The overhead beam of a board-feeding machine is a rectangular tube, 80 mm wide and 90 mm high, with a 4 mm wall and 6 mm outer corners, and each of its two open ends has to be closed for good against cement dust and damp. An 80 mm square post with a 4 mm wall hangs from the beam's underside at each end, and its outer face must lie flush with the finished end of the beam. The tube has its own vent hole for welding, and 240 are needed a year.

A flat plate welded over the tube's end closes it without any fitting inside. It is laser-cut from S235, which welds readily to the beam, and tumbled to take off the sharp edges before painting.

The outline repeats the tube's outside, 80 × 90 mm with 6 mm corners. Nothing then stands proud of the beam's sides, and the hanging post can finish flush with the cap's outer face.

The plate is 4 mm thick, the same as the tube's wall, so both edges take the welding heat alike. It also puts the cap's lower edge directly over the post's outer wall. There is no hole, because the tube is vented elsewhere.

The part in build123d (millimetres):

```python
"""Beam cap."""

import math
from build123d import *

X, Y, Z = Vector(1, 0, 0), Vector(0, 1, 0), Vector(0, 0, 1)
PITCH = {4: 0.7, 6: 1, 8: 1.25, 10: 1.5, 12: 1.75, 14: 2, 16: 2, 18: 1, 24: 3}  # coarse pitches, but for M18, which is the fine M18 x 1
DRILL_POINT = 118
TUBE = 80
CORNER = 6
CAP_T = 4
TOP_H = 90


def at(x, y, z, up=Z, right=None):
    """A place: the piece's own z points along up, and its x along right."""
    return Location(Plane((x, y, z), x_dir=right or (Y if abs(up.X) > 0.9 else X), z_dir=up))


def is_blind(hole):
    return hole.pointed or 0 < hole.thread < hole.depth


def drilled(holes):
    """Cuts holes into the piece in hand. A blind one ends in the drill's point."""
    for hole in holes:
        mouth = at(*hole.at, Vector(hole.along))
        if is_blind(hole):
            core = (hole.d - PITCH[hole.d]) / 2 if hole.thread else hole.d / 2
            point = hole.depth + core / math.tan(math.radians(DRILL_POINT / 2))
            tapped = [(hole.d / 2, hole.thread), (core, hole.thread)] if hole.thread else []
            cutter = turned([(0, 0), (hole.d / 2, 0), *tapped, (core, hole.depth), (0, point)])
        else:
            cutter = Solid.make_cylinder(hole.d / 2, hole.depth)
        add(mouth * cutter, mode=Mode.SUBTRACT)


def turned(profile):
    """A body of revolution about z, from (radius, z) corners."""
    with BuildPart() as body:
        with BuildSketch(Plane.XZ) as section:
            with BuildLine():
                Polyline(*profile, close=True)
            make_face()
        revolve(section.sketch, Axis.Z)
    return body.part


size = (TUBE, TOP_H)
thickness = CAP_T
holes = ()
corner = CORNER
middle = (0, 0)

with BuildPart() as blank:
    with BuildSketch():
        with Locations(middle):
            RectangleRounded(*size, corner) if corner else Rectangle(*size)
    extrude(amount=thickness / 2, both=True)
    drilled(holes)

result = blank.part
```
